- Stands between a helicopter's frame and the cargo pod that is bolted up under it, and sets the gap.
- Heights from the pod's roof: the roof is 2.6 mm ABS, backed by an aluminium beam 20 wide, centred on the screw. At 13.5 sits the head of an M10 threaded insert in the frame, 17 across.
- The aircraft's belly skin lies between 10 and 13.5, with a 32 mm hole on the same axis. The skin moves with the heat and must not be touched.
- An M10 screw from below passes through everything and is tightened to about 6 kN.
- At 3.5 g the pod and its cargo pull about 2.2 kN on each of the four places.
- Wet, dusty, painted neighbours.
- 160 a year.

The screw's 6 kN stays well above the 2.2 kN of pull, so this piece is always pressed and never hangs loose. A plain turned ring does it: 13.5 mm long, 28 mm outside, 11 mm bore, in 6061.

The outside is as large as the belly allows. In a 32 mm hole it leaves 2 mm all round for the skin to move. It needs that width below, where it stands on plastic: inside its 0.5 mm chamfers its face has about 460 mm², of which the 20 mm beam backs about 370, so 6 kN presses the ABS there with 16 MPa. A ring no wider than the insert's head would press it four times as hard.

At the top only the 17 mm head touches, about 114 mm², or 53 MPa, which suits aluminium but wouldn't suit a plastic spacer. The chamfers keep sharp edges out of the roof.

The model, in build123d:

```python
"""Pod hanger. z = 0 is the ground under the helicopter's skids; the pod's roof lies at z = 625."""

from build123d import *

CLEAR = {3: 3.4, 4: 4.5, 5: 5.5, 6: 6.6, 8: 9, 10: 11, 12: 13.5}
TUBE = 25
LOW_Z = 652
POD_Z = (15, 625)


def half_section(*points, edge=0.5):
    """The r, z corners of a turned piece. Square outside corners are broken by edge, or by a third number."""
    p = [Vector(*q[:2]) for q in points]
    turn, out = sum(a.cross(b).Z for a, b in zip(p, p[1:] + p[:1])), []
    for k, q in enumerate(points):
        u, v = p[k - 1] - p[k], p[(k + 1) % len(p)] - p[k]
        square = q[0] > 0 and abs(u.normalized().dot(v.normalized())) < 0.2 and v.cross(u).Z * turn > 0
        c = q[2] if len(q) > 2 else min(edge, 0.35 * u.length, 0.35 * v.length) * square
        out += [p[k] + u.normalized() * c, p[k] + v.normalized() * c] if c else [p[k]]
    with BuildSketch(Plane.XZ) as section:
        Polygon(*(out if turn > 0 else out[::-1]), align=None)
    return section.sketch


def turned(*points, edge=0.5, mode=Mode.ADD):
    revolve(half_section(*points, edge=edge), Axis.Z, mode=mode)


bore = CLEAR[10]
outside = 28
z0 = POD_Z[1]
z1 = LOW_Z - TUBE / 2 - 1
edge = 0.5

with BuildPart() as ring:
    turned((bore / 2, z0), (outside / 2, z0), (outside / 2, z1), (bore / 2, z1), edge=edge)

result = ring.part
```
